When our fibre drawer is pulled out, two of these stop it, keep it from drifting shut, and let go when pressed by hand.

Each sits on the front face of the drawer's rear wall (y 0, forward positive). z 0 is the wall's top edge there and x 0 the catch's centre. The wall has a 4.2 mm hole at z -15.8 and a 3.4 mm hole at z -9.8 for a 2.9 mm tapping screw from behind.

The housing has a fixed steel tab, 1 mm thick, from x -16 to +3 (outward positive), with its lower edge at z 0.8. At full travel its rear face is at y 35.5. The housing's top is at z 7.8, and the drawer's side flange begins 5.6 mm from the centre.

Loads per catch: 25 N at the stop, and about 10 N toward closing that it should resist. A finger reaches in from the front and presses the front end down. The drawer must also push back in past the tab. Make 8,000 a year.

One moulded piece can be spring, hook and detent if the plastic bends often without tiring; acetal does. A 3 x 9 mm arm runs forward from a foot on the wall.

The hook stands 3.2 mm above the arm and catches 2.4 mm of the tab. The face leans 5 degrees, which friction should hold. In front of it lies a 1.2 mm notch for the tab, then a 2 mm detent that catches 1.2 mm on a 60 degree face. Outer ramps of 30 degrees let the tab ride over in both directions.

To free the hook, a finger lowers it 2.4 mm with about 10 N at the arm's tip. That gives 10 x 38 / 13.5 = 28 MPa at the root, which has a 1 mm fillet.

A boss on the foot gives the screw its depth, and a 4 mm peg keeps the catch from turning. A side pin in the mould cores the 2.3 mm pilot hole. The holding force needs a test.

CAD program (FreeCAD, mm):

```python
"""Stop catch. The square face of the hook stops the drawer; the detent before it holds the drawer open until it is pushed.

Unlike in the brief, y runs rearward here, and the wall's front face is at y 237 and its top edge at z 34.8.
"""

from math import radians, sqrt, tan
import FreeCAD as App
import Part
from FreeCAD import Vector

HEIGHT = 43.6
T = 1.0  # sheet thickness of the housing and the drawer
PEG_D = 4
MOUTH = 10.5
STOP_H = 8
TRAVEL = 190
REAR_Y = 238
PASS_Z = HEIGHT - STOP_H - 0.8
CATCH_W = 9
CATCH_T = 3
CATCH_H = 19
CATCH_R = 1
CATCH_PEG_Z, CATCH_SCREW_Z, BOSS_L, BOSS_H = 19, 25, 9.5, 6
STOP_Y = MOUTH + T + TRAVEL
CATCH_GAP = 1.2
CATCH_LAND = 1
HOOK_H, HOOK_LEAN, DETENT_H, DETENT_ANGLE, LEAD_ANGLE = 3.2, 0.3, 2, 60, 30  # over the arm
DRAFT = 0.6
PILOT_D = 2.3

back, under, hook, detent = REAR_Y - T, PASS_Z - CATCH_T, PASS_Z + HOOK_H, PASS_Z + DETENT_H
notch = STOP_Y - CATCH_GAP
crest = notch - DETENT_H / tan(radians(DETENT_ANGLE))
tip, heel = crest - CATCH_LAND - DETENT_H / tan(radians(LEAD_ANGLE)), STOP_Y + CATCH_LAND + HOOK_H / tan(radians(LEAD_ANGLE))
points = [
    (tip, under), (back - CATCH_T, under),
    (back - CATCH_T, CATCH_SCREW_Z + BOSS_H / 2), (back - BOSS_L, CATCH_SCREW_Z + BOSS_H / 2),
    (back - BOSS_L, CATCH_SCREW_Z - BOSS_H / 2), (back - CATCH_T, CATCH_SCREW_Z - BOSS_H / 2),
    (back - CATCH_T, PASS_Z - CATCH_H), (back, PASS_Z - CATCH_H), (back, PASS_Z),
    (heel, PASS_Z), (STOP_Y + CATCH_LAND, hook), (STOP_Y + HOOK_LEAN, hook), (STOP_Y, PASS_Z),
    (notch, PASS_Z), (crest, detent), (crest - CATCH_LAND, detent), (tip, PASS_Z),
]
outline = [Vector(0, y, z) for y, z in points]
edges = []
last = outline[-1]
for i, p in enumerate(outline):
    if abs(p.y - (back - CATCH_T)) < 1e-4:
        # Round the corner, which is square
        u = (outline[i - 1] - p).normalize() * CATCH_R
        v = (outline[i + 1] - p).normalize() * CATCH_R
        edges.append(Part.LineSegment(last, p + u).toShape())
        edges.append(Part.Arc(p + u, p + (u + v) * (1 - sqrt(0.5)), p + v).toShape())
        last = p + v
    else:
        edges.append(Part.LineSegment(last, p).toShape())
        last = p
profile = Part.Wire(edges)

# The draft narrows the catch from its middle to both sides, with sharp corners kept sharp
inset = CATCH_W / 2 * tan(radians(DRAFT))
side = profile.makeOffset2D(-inset, join=2).Wires[0].translated(Vector(CATCH_W / 2, 0, 0))
half = Part.makeLoft([profile, side], True, True)
catch = half.fuse(half.mirror(Vector(0, 0, 0), Vector(1, 0, 0)))

# A screw holds it, and a peg keeps it from turning
peg = Part.makeCylinder(PEG_D / 2, CATCH_T, Vector(0, back - CATCH_T / 2, CATCH_PEG_Z), Vector(0, 1, 0))
pilot = Part.makeCylinder(PILOT_D / 2, 4 * BOSS_L, Vector(0, back - 2 * BOSS_L, CATCH_SCREW_Z), Vector(0, 1, 0))

result = catch.fuse(peg).cut(pilot)
Part.show(result)
```
